Five lead batteries stand side by side on the floor of a mower's control box. A strap presses them down; this part keeps them from sliding forward or back.

- Each battery is 77 wide, 181 long and 167 mm high, and weighs 6.1 kg. The pitch is 77.4 mm, and their long sides run fore and aft.
- The strap's legs stop them sideways; the legs' inner faces are 391 mm apart.
- The box's front and rear walls are 231 mm apart inside, centred on the batteries.
- It is welded to the flat sheet-steel floor before the side walls go on.
- On a 45 degree bank, with shocks of three times, the row pushes fore or aft with 635 N.
- Dry, but some acid mist is possible.
- 300 a year.

A channel with two low lips does the job and is two bends in one laser-cut blank. I fold it from 1.9 mm DC01, weld it to the floor and coat it with the box.

Inside it is 185 mm wide. The 2 mm bend radii leave a flat of exactly 181 mm, so the batteries stand flat and don't ride up on the bends, with 2 mm to each lip.

The lips are 22 mm high. If the whole 635 N pushed at the top edge of one, it would bring 12.8 N m to the root. Over 383 mm of length that is 55 MPa.

The length of 383 mm keeps the tray 4 mm clear of each strap leg. The end batteries overhang it by less than 2 mm, which does no harm. The ends stay open, since the strap holds the row there.

The part in CadQuery (millimetres):

```python
"""Battery tray."""

import cadquery as cq

T19 = 1.9
THIN_BEND_R = 2
BATTERY = (77, 181, 167)
BATTERY_PITCH = 77.4
BATTERIES = 5
STRAP_HALF = BATTERIES * BATTERY_PITCH / 2 + 4

half = BATTERY[1] / 2 + THIN_BEND_R + T19
length = 2 * (STRAP_HALF - 6)

inside = (
    cq.Workplane("XY", origin=(0, 0, T19))
    .box(length, 2 * (half - T19), 22, centered=(True, True, False))
    .edges("|X and <Z")
    .fillet(THIN_BEND_R)
)
tray = (
    cq.Workplane("XY")
    .box(length, 2 * half, 22, centered=(True, True, False))
    .edges("|X and <Z")
    .fillet(THIN_BEND_R + T19)
    .cut(inside)
)

result = tray
```
